- Job: the foot of a welded robot pedestal. It spreads the column's load onto a floor plate and lets the column be levelled.
- Datum: the column's axis, with x and y along the floor plate's edges.
- Above: a drum of 914 mm outside and 890 mm inside is welded on. Four upright gussets, 20 mm thick, run out on the diagonals to 637 mm from the axis.
- Below: the floor plate has M20 threads at x ±552 with y -380, 0, 380, and at y ±552 with x -380, 0, 380.
- Three locating blocks have their faces at x = 608.5. Anchors need the floor plate free beyond x ±650.
- Load: an overturning moment of 20.6 kN m in any direction.
- The column is levelled from above, before the M20 bolts are tightened.
- Indoors, with occasional spray; 300 a year.

The column needs a broad, flat foot with room for welding, bolting and levelling. I cut it from 25 mm S235 plate by laser, since every feature is a plain outline or hole, and the steel welds well. It is painted with the weldment.

It measures 1,216 mm across, so its edge stops 0.5 mm short of the locating blocks. The corners are cut off by 170 mm.

Twelve holes of 24 mm leave the M20 bolts 4 mm of play for lining up. Under 20.6 kN m the outermost bolt sees about 20.6 × 0.67 / 2.41 = 5.7 kN.

Four M20 threads for levelling screws sit at ±485 mm on the diagonals, 49 mm beyond the gussets' ends, where a spanner reaches them. The 800 mm centre hole leaves a 45 mm ledge inside the drum for an inner weld. The upper outline is broken by 0.5 mm for hands.

CAD program (CadQuery, mm):

```python
"""Foot plate."""

import cadquery as cq

EDGE_BREAK = 0.5
PLATE = 25
FOOT_PLATE = 1216
FOOT_CORNER = 170
FOOT_BOLTS = 20  # pedestal bolts
JACK_SCREWS = 20  # levelling screws

# The plate, with its corners cut off and its upper rim broken
plate = (
    cq.Workplane("XY")
    .box(FOOT_PLATE, FOOT_PLATE, PLATE, centered=(True, True, False))
    .edges("|Z")
    .chamfer(FOOT_CORNER)
    .edges("|Z")
    .fillet(15)
    .faces(">Z")
    .edges()
    .chamfer(EDGE_BREAK)
)

# The opening, the clearance holes for the pedestal bolts and the levelling screws
result = (
    plate.faces(">Z")
    .workplane(origin=(0, 0, PLATE))
    .hole(800)
    .faces(">Z")
    .workplane(origin=(0, 0, PLATE))
    .rarray(2 * 552, 380, 2, 3)
    .hole(FOOT_BOLTS + 4)
    .faces(">Z")
    .workplane(origin=(0, 0, PLATE))
    .rarray(380, 2 * 552, 3, 2)
    .hole(FOOT_BOLTS + 4)
    .faces(">Z")
    .workplane(origin=(0, 0, PLATE))
    .rarray(2 * 485, 2 * 485, 2, 2)
    .hole(JACK_SCREWS)
)
```
